- Body of a robot's base and shoulder joints; 400 a year.
- Datum: joint axis, output end at 0, side branch at 0°.
- Lip seal Ø190, 7 wide, pressed in from 0.5. Reducer Ø190 and its plate lie behind it, up to 82; eighteen M6 on Ø175.
- Stator Ø132, 88 to 134, bonded. Rear bearing 72 x 9 from 140, with a 1.5 spring behind.
- Face at 156 carries: brake, three M4 on Ø86 from 60°; board, three M3 on Ø110 from 60°; pillars with Ø7 spigots and M4 on Ø148 at 66°, 180°, 294°; cooling block, two M4 56 apart, 54.5 out at -120°.
- Motor leads, 40 wide, leave at -120°.
- Branch: mating plane 114 out, centred at 100. Clamped rim Ø169, 30° flanks; spigot Ø112; Ø12 dowel 69 toward the cap.
- A key must reach a set screw at 182, from 180°.
- Screwed cap, IP54. Peak 1,150 Nm.

A closed shell with a crossing branch and a sleeve inside suits a sand casting round one core. At 400 a year a metal die would be hard to pay back. A356 pours well into 6 mm walls.

- All seats on the main axis are bored from the output end, so reducer, stator and bearing share one centre.
- A 14 mm bulkhead from 82 to 96 takes the reducer's screws and joins the barrel to a motor sleeve 7 mm thick. The sleeve has a rib under each pillar and a notch for the leads.
- The cap's rim slants by 13°. Opposite the branch it drops to about 175, below the set screw at 182, so the key passes over it.
- The cap stands on three lugs, 12.5 mm thick with the wall. A 6 mm wall would freeze before them, so a half-round rib, 10 wide and 4 high, feeds each one.

The model, in build123d:

```python
"""Large housing."""

import math
from functools import cache
from types import SimpleNamespace
from build123d import *

HEAVY = SimpleNamespace(name="Heavy", d=12.5, wires=8, wire_d=3, lay_r=4, lay_step=45, signal_r=0)  # four wires of 3.3 mm2 a pole, as far as the elbow
LIGHT = SimpleNamespace(name="Light", d=10, wires=4, wire_d=2.8, lay_r=2.8, lay_step=62, signal_r=2.2)  # two wires of 2.5 mm2 a pole, for the wrists
LARGE_SOCKETS = {"tube": (-45, 21, 90), "branch": (53, 7, 90), "wrists": (-24, 46, 0), "motor": (0, -56.5, 0), "tube signals": (-56, 21, 90), "branch signals": (49, 24, 0),
                 "brake": (-42, -42, 0), "winding": (44, -42, 0), "read head": (25, 42, 0)}
SMALL_SOCKETS = {"tube": (-28, 13, 90), "branch": (31, 4, 90), "motor": (0, -35, 0), "tube signals": (-15, 29, 0), "branch signals": (27, 16, 0),
                 "brake": (-22, -29, 0), "winding": (22, -29, 0), "read head": (17, 31, 0)}
LARGE_COLUMNS, SMALL_COLUMNS = {"tube": 4, "branch": 4, "wrists": 2, "motor": 6}, {"tube": 2, "branch": 2}  # Mega-Fit sockets of two rows, 23 A a pin
MEGA_FIT = (15, 24)
MICRO_FIT = (10, 18)
LARGE = SimpleNamespace(
    name="Large", radius=102, nose_r=102, nose=24, wall=6, top=240, axis=100, mouth=114, branch_r=96, blend=6,
    bulge_r=92, bulge=32, rim_z=204, rim_slope=13, cap_edge=20, clamp_w=20, clamp_r=99,
    # counterbores for the cap's legs, and the screw holes through the legs
    cap_seat_d=6.8, cap_hole_d=3.6,
    # V-rim, spigot and dowel under the clamp
    neck_r=80, vee_r=84.5, vee_tip=3.2, pilot_r=56, clamp_screw=(6, 25), clamp_screw_r=91.5, clamp_seat=10, dowel=(12, 20), dowel_r=69, play=0.1,
    # strain-wave unit, size 45
    size=45, ratio=160, gear_r=95, gear_face=10, gear_ring=34, gear_end=72, hat=8, output_r=78, spline_r=58, wave_w=22,
    ring_screw=(6, 60), ring_screws=18, ring_screw_r=87.5, output_screw=(8, 25), output_screw_r=68, seal_w=8,
    # motor, shaft and bearings
    adapter_end=82, bulkhead=96, sleeve_r=73, stator_r=66, stator=(88, 134), rotor_r=42, rear=(140, 156),
    bearing=("6811", 55, 72, 9), pilot_bearing=("6810", 50, 65, 7), tail_bearing=("6707", 35, 44, 5), shaft_bore=42, tube=(38, 3.5), tube_metal=("aluminium 6061-T6", "aluminium"),
    # circlip DIN 471 (thick, back, lug), its groove (diameter, width) and its recess in the wave generator (diameter, depth)
    circlip=(2, 5.2, 7), circlip_groove=(49, 2.15), circlip_recess=(68, 6),
    # brake, encoders and board
    brake_r=48, brake_h=20, brake_screw=(4, 30), brake_screw_r=43, lead_r=44, lead_w=40, wire_d=2.8, motor_plug=MEGA_FIT,
    pillar_r=74, pillar_d=10, pillar_spigot_d=7, pillar_screw=(4, 70), rib=(13, 80), shim_d=62, ring_lip=0, set_screw_angle=180,
    encoder_r=33, board_r=68, board_hole=21, post_r=55, post=30, sockets=LARGE_SOCKETS, columns=LARGE_COLUMNS, harness=HEAVY, tube_socket="tube", clip_r=29, clip_h=15,
    rated=819, peak=1147, speed=120, motor="2.3 kW, 6.8 Nm at 3250 rpm", brake_nm=8, grams=dict(gear=6930, stator=2000, rotor=700, brake=650))
MEDIUM = SimpleNamespace(
    name="Medium", radius=91, nose_r=91, nose=22, wall=6, top=213, axis=90, mouth=105, branch_r=78, blend=5,
    bulge_r=84, bulge=14, rim_z=172, rim_slope=10, cap_edge=18, clamp_w=20, clamp_r=80,
    # counterbores for the cap's legs, and the screw holes through the legs
    cap_seat_d=6.5, cap_hole_d=3.4,
    # V-rim, spigot and dowel under the branch's clamp
    neck_r=60, vee_r=64.5, vee_tip=3.2, pilot_r=42, clamp_screw=(6, 25), clamp_screw_r=72, clamp_seat=10, dowel=(8, 16), dowel_r=52, play=0.1,
    # strain-wave unit, size 40
    size=40, ratio=120, gear_r=85, gear_face=10, gear_ring=31, gear_end=64, hat=8, output_r=70, spline_r=52, wave_w=19,
    ring_screw=(6, 55), ring_screws=12, ring_screw_r=79, output_screw=(8, 25), output_screw_r=61, seal_w=8,
    # motor, shaft and bearings
    adapter_end=73, bulkhead=87, sleeve_r=66, stator_r=58, stator=(77, 115), rotor_r=36, rear=(121, 133),
    bearing=("6808", 40, 52, 7), pilot_bearing=("6807", 35, 47, 7), tail_bearing=("6705", 25, 32, 4), shaft_bore=29, tube=(27, 3), tube_metal=("aluminium 6061-T6", "aluminium"),
    # circlip DIN 471, its groove and its recess
    circlip=(1.75, 4.1, 5.7), circlip_groove=(35, 1.85), circlip_recess=(50, 4),
    # brake, encoders and board
    brake_r=45, brake_h=20, brake_screw=(4, 25), brake_screw_r=40, lead_r=36, lead_w=40, wire_d=2.8, motor_plug=MEGA_FIT,
    pillar_r=74, pillar_d=10, pillar_spigot_d=7, pillar_screw=(4, 70), rib=(13, 80), shim_d=45, ring_lip=0, set_screw_angle=180,
    encoder_r=33, board_r=68, board_hole=21, post_r=55, post=30, sockets=LARGE_SOCKETS, columns=LARGE_COLUMNS, harness=LIGHT, tube_socket="wrists", clip_r=29, clip_h=13,
    rated=380, peak=700, speed=120, motor="1.1 kW, 4.2 Nm at 2500 rpm", brake_nm=6, grams=dict(gear=5090, stator=1300, rotor=520, brake=560))
SMALL = SimpleNamespace(
    name="Small", radius=55, nose_r=51, nose=34, wall=5, top=180, axis=90, mouth=76, branch_r=50, blend=4,
    bulge_r=0, bulge=0, rim_z=132, rim_slope=20, cap_edge=15, clamp_w=16, clamp_r=51,
    # counterbores for the cap's legs, and the screw holes through the legs
    cap_seat_d=6.5, cap_hole_d=3.4,
    # V-rim, spigot and dowel under the clamp
    neck_r=37.5, vee_r=41, vee_tip=2.4, pilot_r=26, clamp_screw=(4, 16), clamp_screw_r=46, clamp_seat=7, dowel=(5, 12), dowel_r=32, play=0.08,
    # strain-wave unit, size 20
    size=20, ratio=100, gear_r=45, gear_face=7, gear_ring=19, gear_end=37, hat=6, output_r=35.5, spline_r=26, wave_w=11,
    ring_screw=(3, 35), ring_screws=12, ring_screw_r=41, output_screw=(4, 20), output_screw_r=30.5, seal_w=6,
    # motor, shaft and bearings
    adapter_end=46, bulkhead=56, sleeve_r=39, stator_r=35, stator=(49, 83), rotor_r=21, rear=(88, 99),
    bearing=("6806", 30, 42, 7), pilot_bearing=("6805", 25, 37, 7), tail_bearing=("6703", 17, 23, 4), shaft_bore=20, tube=(18, 1.5), tube_metal=("stainless steel 304", "stainless steel"),
    # circlip DIN 471, its groove and its recess
    circlip=(1.2, 3.1, 4.6), circlip_groove=(25.6, 1.3), circlip_recess=(37, 2.5),
    # brake, encoders and board
    brake_r=30, brake_h=16, brake_screw=(3, 20), brake_screw_r=26, lead_r=25, lead_w=16, wire_d=1.8, motor_plug=MICRO_FIT,
    pillar_r=45.5, pillar_d=7, pillar_spigot_d=5, pillar_screw=(3, 60), rib=(10, 62), shim_d=35, ring_lip=1, set_screw_angle=165,
    encoder_r=17.5, board_r=41.5, board_hole=10, post_r=36, post=25, sockets=SMALL_SOCKETS, columns=SMALL_COLUMNS, harness=LIGHT, tube_socket="tube", clip_r=16, clip_h=17,
    rated=64, peak=107, speed=240, motor="400 W, 0.9 Nm at 4200 rpm", brake_nm=1.2, grams=dict(gear=810, stator=420, rotor=130, brake=200))
ELBOW_RIM = SimpleNamespace(name="Elbow", clamp_w=20, clamp_r=90, neck_r=70, vee_r=74.5, vee_tip=3.2, pilot_r=50, clamp_screw=(6, 25), clamp_screw_r=82, clamp_seat=10, dowel=(10, 20), dowel_r=61, play=0.1)
LARGE.rim, MEDIUM.rim, SMALL.rim = LARGE, ELBOW_RIM, SMALL
FLANK = 30  # of the V-rims, from the mating face
SEAM = 1
SPIGOT = 4
BOND = 0.06
FLOAT = 0.02
WAVE_SPRING = 1.5
HUB = 6
RETAINER_T = 3
CIRCLIP_PLAY = 0.1
ENCODER_H, CHIP_H, AIR_GAP = 5, 0.9, 0.4  # a magnet ring on its hub, the chip under the board, and the gap over each ring
SHIM_T = 1  # the middle of a set from 0.2 to 1.8 in steps of 0.1; each gap is set with a feeler gauge
READ_HEAD = (14, 20, 4)
POST_ANGLE, LUG_ANGLE, BRAKE_SCREW_ANGLE = 60, 30, 60  # first of three each, from the branch
PILLAR_ANGLES, PILLAR_SPIGOT, PILLAR_RELIEF = (66, 180, 294), 2.5, (18, 3)  # the cutter that faces a rib, and how far inside the pillar it stops
BOARD_T = 1.6
BOARD_ROOM = 20
CABLE_PLATE_T = 5
BOARD_TURN = 30
BRIDGE_SCREW = (28, -54.5)
CAP_LEG = 10
CAP_SEAT_INSET, CAP_SEAT_DEPTH, CAP_LUG = 7.5, 4, (10, 12)  # a leg's seat from the barrel's outside and from its rim; width of the lug, and its depth under the seat
LUG_RIB_H = 4  # the half-round rib under each lug of the large housing, from the wall's inside
for j in (LARGE, MEDIUM, SMALL, ELBOW_RIM):
    j.face = j.clamp_w / 2 + SEAM  # from a housing's end to the mating plane
    j.vee_root = j.vee_tip + (j.vee_r - j.neck_r) * math.tan(math.radians(FLANK))
for j in (LARGE, MEDIUM, SMALL):
    j.hub_z, j.flange_groove, j.adapter_groove = j.gear_face + HUB, j.gear_face + 1, j.gear_end - HUB + 1.8
    j.wave_z, j.pilot_z, j.front_z = j.hub_z + 1, j.hub_z - j.pilot_bearing[3], j.adapter_end - RETAINER_T - j.bearing[3]
    j.wave_d, j.brake_d, j.encoder_d, j.rotor_d, j.collar_d = j.pilot_bearing[1] + 2, j.bearing[1] - 2, j.bearing[1] - 5, j.bearing[1] + 3, j.bearing[1] + 6
    j.circlip_z = j.wave_z + j.circlip_recess[1] - CIRCLIP_PLAY - j.circlip_groove[1]
    j.board_z = j.rear[1] + j.post
    j.plate_z = j.board_z + BOARD_T + BOARD_ROOM
    j.motor_ring_z, j.output_ring_z = j.board_z - CHIP_H - AIR_GAP - j.ring_lip - ENCODER_H, j.plate_z - SHIM_T - READ_HEAD[2] - AIR_GAP - ENCODER_H
    j.output_seat, j.tube_r = j.output_screw[0] + 1 - j.face, j.tube[0] / 2 - j.tube[1]
PITCH = {3: 0.5, 4: 0.7, 5: 0.8, 6: 1, 8: 1.25, 10: 1.5, 12: 1.75, 16: 2}
UP, DOWN = (Align.CENTER, Align.CENTER, Align.MIN), (Align.CENTER, Align.CENTER, Align.MAX)


def chamfered(points):
    """Corners (u, v) or (u, v, chamfer), with the chamfers cut."""
    out = []
    for before, here, after in zip(points[-1:] + points[:-1], points, points[1:] + points[:1]):
        if len(here) == 2:
            out.append(here)
            continue
        for other in (before, after):
            share = here[2] / math.dist(here[:2], other[:2])
            out.append((here[0] + (other[0] - here[0]) * share, here[1] + (other[1] - here[1]) * share))
    return out


def outline(points, plane=Plane.XZ, radii=None):
    """A sketch through the corners; radii rounds those whose index it names."""
    corners = chamfered(list(points))
    if sum(a[0] * b[1] - a[1] * b[0] for a, b in zip(corners, corners[1:] + corners[:1])) < 0:
        corners.reverse()
    with BuildSketch(plane) as sketch:
        Polygon(*corners, align=None)
        for index, radius in (radii or {}).items():
            fillet(sketch.vertices().sort_by_distance((*points[index][:2], 0))[0], radius)
    return sketch.sketch


def ring(inner, outer, z0, z1):
    """The section of a plain ring about z."""
    return outline([(inner, z0), (outer, z0), (outer, z1), (inner, z1)])


def polar(radius, angle):
    return radius * math.cos(math.radians(angle)), radius * math.sin(math.radians(angle))


def circle(radius, count, start=0):
    return [polar(radius, start + 360 * k / count) for k in range(count)]


def facing(at, normal):
    """A place on a face, with z along the face's outward normal."""
    return Location(Plane(at, z_dir=normal))


def on_top(points, z):
    return [facing((x, y, z), (0, 0, 1)) for x, y in points]


def beneath(points, z):
    return [facing((x, y, z), (0, 0, -1)) for x, y in points]


def drill(places, d, depth):
    with Locations(*places):
        Cylinder(d / 2, depth, align=DOWN, mode=Mode.SUBTRACT)


def tap(places, d, depth):
    """Blind threads, with the core hole 2.5 pitches deeper."""
    drill(places, d, depth)
    drill(places, round(d - PITCH[d] + 0.01, 1), depth + 2.5 * PITCH[d])


def vee_rim(j, z, way):
    """Corners of a V-rim whose mating face lies at z, from its tip to its neck; the piece lies toward way."""
    return [(j.vee_r, z, 0.4), (j.vee_r, z + way * j.vee_tip), (j.neck_r, z + way * j.vee_root)]


def dowel_points(j):
    """The spigot centres two rims, and one dowel clocks them."""
    return [(j.dowel_r, 0)]


def on_board(x, y):
    """Where a point of the drive board lies in its joint."""
    return polar(math.hypot(x, y), math.degrees(math.atan2(y, x)) - BOARD_TURN)


def bridge_screw_points():
    return [(side * BRIDGE_SCREW[0], BRIDGE_SCREW[1]) for side in (-1, 1)]


def branch_plane(j):
    """The plane in which the branch's section is drawn: radius across, x along."""
    return Plane((0, 0, j.axis), x_dir=(0, 1, 0), z_dir=(0, 0, -1))


def branch_axis(j):
    return Axis((0, 0, j.axis), (1, 0, 0))


def rim_plane(j, lift=0):
    """The slanted seat of the cap."""
    normal = Vector(-math.sin(math.radians(j.rim_slope)), 0, math.cos(math.radians(j.rim_slope)))
    return Plane(Vector(0, 0, j.rim_z) + normal * lift, x_dir=(normal.Z, 0, -normal.X), z_dir=normal)


def barrel_outline(j, less=0, plane=Plane.XY):
    """A barrel's section, less all round: round toward the branch, and swelling to an egg at the back."""
    big, small = j.radius - less, j.bulge_r - less
    with BuildSketch(plane) as sketch:
        if j.bulge:
            touch = 90 + math.degrees(math.asin((big - small) / j.bulge))
            front, back = Vector(polar(big, touch)), Vector(polar(small, touch)) - Vector(j.bulge, 0)
            with BuildLine():
                ThreePointArc((front.X, -front.Y), (big, 0), front)
                Line(front, back)
                ThreePointArc(back, (-j.bulge - small, 0), (back.X, -back.Y))
                Line((back.X, -back.Y), (front.X, -front.Y))
            make_face()
        else:
            Circle(big)
    return sketch.sketch


def housing_skin(j):
    """Barrel and branch, longer than the housing at all three ends; the nose is round."""
    with BuildPart() as skin:
        if j.bulge:
            extrude(barrel_outline(j, 0, Plane.XY.offset(-12)), j.top + 12)
            revolve(outline([(j.radius, -13), (j.radius, j.nose - 8), (j.radius + 28, j.nose + 4), (j.radius + 28, -13)], Plane.YZ), Axis.Z, 180, mode=Mode.SUBTRACT)
        else:
            revolve(outline([(0, -12), (j.nose_r, -12), (j.nose_r, j.nose - 3), (j.radius, j.nose), (j.radius, j.top), (0, j.top)]), Axis.Z)
        with Locations(Location((0, 0, j.axis), (0, 90, 0))):
            Cylinder(j.branch_r, j.mouth + 12, align=UP, rotation=(0, 0, 90))
        fillet([edge for edge in skin.edges().filter_by(GeomType.BSPLINE) if edge.center().X > 0], j.blend)
    return skin.part


def cap_seats(j):
    """Where the cap's three legs stand on lugs of the housing's wall, each with x toward that wall"""
    places = []
    for angle in range(LUG_ANGLE, 360, 120):
        back = j.bulge * (90 < angle < 270)
        place = Pos(-back, 0) * Rot(0, 0, angle) * Pos((j.bulge_r if back else j.radius) - CAP_SEAT_INSET, 0)
        places.append(Pos(0, 0, round(j.rim_z + place.position.X * math.tan(math.radians(j.rim_slope))) - CAP_SEAT_DEPTH) * place)
    return places


def pillar_points(j, less=0):
    return [polar(j.pillar_r - less, angle) for angle in PILLAR_ANGLES]


def motor_sleeve(j, stock):
    """The sleeve with a rib under each pillar, and the notch that the motor's leads pass with their plug on"""
    top = j.rear[1] + stock
    with BuildPart() as sleeve:
        revolve(outline([(0, j.bulkhead - 1), (j.sleeve_r + 3, j.bulkhead - 1), (j.sleeve_r, j.bulkhead + 2), (j.sleeve_r, top), (0, top)]), Axis.Z)
        with BuildSketch(Plane.XY.offset(top)):
            with Locations(*(Rot(0, 0, angle) * Pos(0.75 * j.rib[1], 0) for angle in PILLAR_ANGLES)):
                SlotOverall(j.rib[1] / 2, j.rib[0])
        extrude(amount=j.bulkhead - 1 - top)
        with BuildSketch(Plane.XY.offset(top)):
            with Locations(Rot(0, 0, -BOARD_TURN) * Pos(0, -j.lead_r - j.sleeve_r / 2)):
                RectangleRounded(j.lead_w, j.sleeve_r, 2)
        extrude(amount=j.stator[1] - 4 - top, mode=Mode.SUBTRACT)
    return sleeve.part


def housing_room(j, stock=0):
    """The cored room round the motor sleeve, open to the cap and to the branch; stock is left on the sleeve's face"""
    end, bore = j.mouth - j.face - j.wall, j.branch_r - j.wall
    with BuildPart() as branch:
        revolve(outline([(0, 0), (bore, 0), (bore, end), (j.pilot_r - 4, end), (j.pilot_r - 4, j.mouth + 12), (0, j.mouth + 12)], branch_plane(j), {2: 4}), branch_axis(j))
        revolve(ring(0, j.radius - 0.5, -1, j.bulkhead), Axis.Z, mode=Mode.SUBTRACT)
    with BuildPart() as room:
        extrude(barrel_outline(j, j.wall, Plane.XY.offset(j.bulkhead)), j.top + 12 - j.bulkhead)
        if j is LARGE:  # ribs feed the cap's lugs from the bulkhead and the branch as the casting freezes
            for seat in cap_seats(j):
                with BuildSketch(Plane(seat * Pos(CAP_SEAT_INSET - j.wall - LUG_RIB_H, 0))):
                    Circle(CAP_LUG[0] / 2, align=(Align.MIN, Align.CENTER))
                extrude(amount=j.bulkhead - seat.position.Z, mode=Mode.SUBTRACT)
        add(branch.part)
        add(motor_sleeve(j, stock), mode=Mode.SUBTRACT)
        for seat in cap_seats(j):
            with BuildSketch(Plane(seat * Pos(CAP_LUG[0] / 2, 0, -CAP_LUG[1]))):
                SlotCenterToCenter(CAP_LUG[0], CAP_LUG[0])
            extrude(amount=2 * CAP_LUG[1] + CAP_SEAT_DEPTH, mode=Mode.SUBTRACT)
    return room.part


def housing_bore(j):
    """Seats of seal, reducer, stator and rear bearing, all bored from the output end"""
    stator, seat, lip = j.stator_r + BOND / 2, (j.bearing[2] + FLOAT) / 2, j.bearing[2] / 2 - 2.5
    floor = j.rear[0] + j.bearing[3] + WAVE_SPRING
    return [(j.gear_r + 0.8, 0), (j.gear_r, 0.8), (j.gear_r, j.adapter_end), (stator + 0.8, j.adapter_end), (stator, j.adapter_end + 0.8), (stator, j.stator[1]),
            (j.stator_r - 2, j.stator[1]), (j.stator_r - 2, j.rear[0]), (seat + 0.6, j.rear[0]), (seat, j.rear[0] + 0.6), (seat, floor), (lip, floor), (lip, j.rear[1])]


def housing_mouth(j):
    """The turned end of the branch, from its bore out to its shoulder."""
    shoulder = j.mouth - j.face
    return [(j.pilot_r, j.mouth - SPIGOT - 2), (j.pilot_r, j.mouth, 0.6), *vee_rim(j, j.mouth, -1), (j.neck_r, shoulder), (j.branch_r + 2 * j.blend, shoulder)]


def ring_screw_points(j):
    return circle(j.ring_screw_r, j.ring_screws, 180 / j.ring_screws)


def housing(j):
    beyond = j.mouth + 20
    with BuildPart() as part:
        add(housing_skin(j))
        add(housing_room(j), mode=Mode.SUBTRACT)
        split(bisect_by=rim_plane(j), keep=Keep.BOTTOM)
        split(bisect_by=Plane.XY, keep=Keep.TOP)
        revolve(outline([(0, 0), *housing_bore(j), (0, j.rear[1])]), Axis.Z, mode=Mode.SUBTRACT)
        mouth = housing_mouth(j)
        revolve(outline([(0, mouth[0][1]), *mouth, (mouth[-1][0], beyond), (0, beyond)], branch_plane(j)), branch_axis(j), mode=Mode.SUBTRACT)
        drill(beneath(ring_screw_points(j), j.adapter_end), j.ring_screw[0], j.bulkhead + 2 - j.adapter_end)
        tap(on_top(circle(j.brake_screw_r, 3, BRAKE_SCREW_ANGLE), j.rear[1]), j.brake_screw[0], j.brake_screw[1] - j.brake_h + 1.5)
        tap(on_top(circle(j.post_r, 3, POST_ANGLE), j.rear[1]), 3, 7)
        drill(on_top(pillar_points(j), j.rear[1]), j.pillar_spigot_d, PILLAR_SPIGOT + 0.5)
        tap(on_top(pillar_points(j), j.rear[1]), j.pillar_screw[0], math.ceil(j.pillar_screw[1] - pillar_length(j) - CABLE_PLATE_T + 1.5))
        drill([seat * Pos(0, 0, CAP_LEG) for seat in cap_seats(j)], j.cap_seat_d, CAP_LEG)
        tap(cap_seats(j), 3, 7.5)
        if j is SMALL:
            drill(beneath(pillar_points(j, PILLAR_RELIEF[1]), j.rear[1]), PILLAR_RELIEF[0], j.top)
        else:
            tap(on_top([on_board(*p) for p in bridge_screw_points()], j.rear[1]), 4, 11.5)
        drill([facing((j.mouth, y, j.axis + z), (1, 0, 0)) for z, y in dowel_points(j)], j.dowel[0], j.dowel[1] / 2)
    return part.part


def pillar_length(j):
    return j.plate_z - j.rear[1]


@cache
def make_large_housing():
    return housing(LARGE)


result = make_large_housing()
```
